A squeegee beam on a floor-drying machine needs a backing for its rear rubber blade. The blade's inner face lies on an arc of 830 mm radius; the blade is 4 mm thick and stands from 0.5 to 58 mm above the floor. It has seven 4.5 mm holes, 42 mm up, at 0, ±11.1, ±22.2 and ±33.3° from the middle. Above lies the beam's 8 mm stainless plate, its underside 61 mm from the floor, which spans ±35.8° and reaches 6 mm outside the arc. A band stretched with 400 N presses the blade on from outside. The blade must be changed without tools, and its lower edge must bend freely under a drag of 200 N. Dirty water runs over everything; 300 a year.

The backing has to hold a curve and resist dirty water; strength hardly matters. The drag gives 200 N x 61 mm over 1,035 mm of length, about 4 MPa in a 4 mm strip.

I cut the strip from stainless 304 by laser, roll it to the arc with its outer face at 830 mm, and weld its upper edge under the beam's plate. It ends at ±35.8°, like the plate. It stands from 22 to 61 mm, which leaves 21.5 mm of rubber free to bend below it.

Seven 4 mm holes, drilled square to the curve, take pressed-in pins on which the blade hangs. The strip's 4 mm gives each pin a grip as long as its own diameter. With the band off, the blade peels off the pins, so there are no screws to lose on a wet floor.

The model, in build123d:

```python
"""Rear wall."""

import math
from functools import cache
from build123d import *

REAR_ARC, FRONT_ARC = (356, 830, 35.8), (318, 935, 30.9)  # faces that carry the blades: x at the middle, radius, half angle
BLADE_HALF_ANGLE = 37.9
BLADE_T = 4
BLADE_HEIGHT = 58
BEAM_Z = 61
BLADE_SCREW_Z = 42
BLADE_SCREWS = [-0.93, -0.62, -0.31, 0, 0.31, 0.62, 0.93]  # shares of the half angle
UP = (0, 0, 1)
AFT = (1, 0, 0)
RIGHT = (0, 1, 0)
ON_BASE = (Align.CENTER, Align.CENTER, Align.MIN)


def at(x, y, z, way=UP, along=None):
    """A place whose z points along way."""
    way = Vector(way).normalized()
    along = Vector(along or (RIGHT if abs(way.X) > 0.8 else AFT))
    return Plane((x, y, z), along - way * along.dot(way), way).location


def holes(places, diameter, depth, above=1):
    """Cuts holes in the part being built, down from each place or point."""
    with Locations(*[(p if isinstance(p, Location) else Pos(*p)) * Pos(0, 0, -depth) for p in places]):
        Cylinder(diameter / 2, depth + above, align=ON_BASE, mode=Mode.SUBTRACT)


def block(x0, x1, y0, y1, z0, z1):
    return Solid.make_box(x1 - x0, y1 - y0, z1 - z0, Plane((x0, y0, z0)))


def steps(a, b, count):
    return [a + (b - a) * k / count for k in range(count + 1)]


def arc_place(arc, share, offset, z, way):
    """A place on one of the beam's arcs, offset outward, facing rearward (1) or forward (-1)."""
    x, r, half = arc
    a = math.radians(share * half)
    return at(x - r + (r + offset) * math.cos(a), (r + offset) * math.sin(a), z, (way * math.cos(a), way * math.sin(a), 0), UP)


def arc_edge(arc, offset, half=None):
    return Edge.make_three_point_arc(*[arc_place(arc, share * (half or arc[2]) / arc[2], offset, 0, 1).position for share in (-1, 0, 1)])


def between(a, b):
    return Face(Wire([a, Edge.make_line(a @ 1, b @ 1), b, Edge.make_line(b @ 0, a @ 0)]))


LAYERS = {"wall": (-4, 0, 22, BEAM_Z, 4), "blade": (0, BLADE_T, 0.5, BLADE_HEIGHT, 4.5), "band": (BLADE_T, BLADE_T + 1.5, 28, 56, 4.5)}  # from and to, bottom, top, holes


@cache
def make_squeegee_layer(name, way):
    """A wall of the beam, a blade or its clamp band, at the rear (1) or the front (-1)."""
    arc, (a, b, z0, z1, hole) = REAR_ARC if way > 0 else FRONT_ARC, LAYERS[name]
    half = BLADE_HALF_ANGLE if (name, way) == ("blade", 1) else None
    with BuildPart() as layer:
        extrude(Pos(0, 0, z0) * between(arc_edge(arc, way * a, half), arc_edge(arc, way * b, half)), z1 - z0, dir=UP)
        if (name, way) != ("band", 1):  # the rear blade hangs on pins, under a plain band that two latches stretch
            holes([arc_place(arc, share, way * b, BLADE_SCREW_Z, way) for share in BLADE_SCREWS], hole, b - a + 1)
        if (name, way) == ("blade", -1):  # notches let the water in
            add([arc_place(arc, share, 0, 0, way) * block(-1, 11, -3, 3, -1, 6) for share in steps(-0.84, 0.84, 7)], mode=Mode.SUBTRACT)
    return layer.part


result = make_squeegee_layer('wall', 1)
```
